Behind the rear skirt of a mobile robot, a small steel frame takes bumps when the robot backs into something. This part joins that frame to the chassis. It comes off, from behind, whenever the drive battery is changed.

- Chassis side: the flat back of a steel beam, 16 mm high, with two M8 threads, 17 mm deep, at mid-height and 62 mm either side of the centreline.
- Frame side: two upright steel plates, 4 mm thick, with their inner faces 78 mm either side of the centreline. They are joined to this part for good.
- Load: 480 N forward, the robot's peak thrust, on a bar 72 mm below the threads.
- Indoors, wiped with disinfectant.

A bar between the two plates is enough, so I saw 156 mm from 16 mm square mild steel and weld its ends to them. The section matches the height of the chassis beam, so the two lie face to face over the full 16 mm.

The bump acts 64 mm below the bar's lower edge and tries to roll the bar off about it with 480 × 0.064 = 31 Nm. The screws, 8 mm above that edge, hold 3.8 kN together, about 1.9 kN each, which is little for M8. Between plate and screw, 240 N at 72 mm twist the solid section to about 20 MPa.

Two 9 mm through holes take M8 × 30 screws from behind, which leaves 14 mm of thread in the chassis. The 13 mm screw heads still lie fully on the 16 mm face. Powder coating follows welding.

The model, in OpenSCAD:

```openscad
// Tail beam. Welded between the two upright plates, and bolted to the back of the chassis beam.
//
// The origin is the middle of the face that meets the chassis. Z points to the robot's rear, along the screws, and the height runs along Y.

$fn = 96;

STAY_X = 80;
TAIL_BOLT_X = 62;
PLATE = 4;
CASTER_SEAT_Z = 144;
BRACKET_TOP = 160;
BEAM_T = BRACKET_TOP - CASTER_SEAT_Z;
CLEAR_M8 = 9;
eps = 0.01;

SIDES = [1, -1];
TAIL_BOLTS = [for (s = SIDES) [s * TAIL_BOLT_X, 0]];

// Cylinders at spots of the XY plane, between two distances from it.
module rounds(d, span, spots = [[0, 0]]) {
    for (spot = spots)
        translate([spot[0], spot[1], span[0]])
            cylinder(d = d, h = span[1] - span[0]);
}

difference() {
    translate([-(2 * STAY_X - PLATE) / 2, -BEAM_T / 2, 0])
        cube([2 * STAY_X - PLATE, BEAM_T, BEAM_T]);
    rounds(CLEAR_M8, [-eps, BEAM_T + eps], TAIL_BOLTS);
}
```
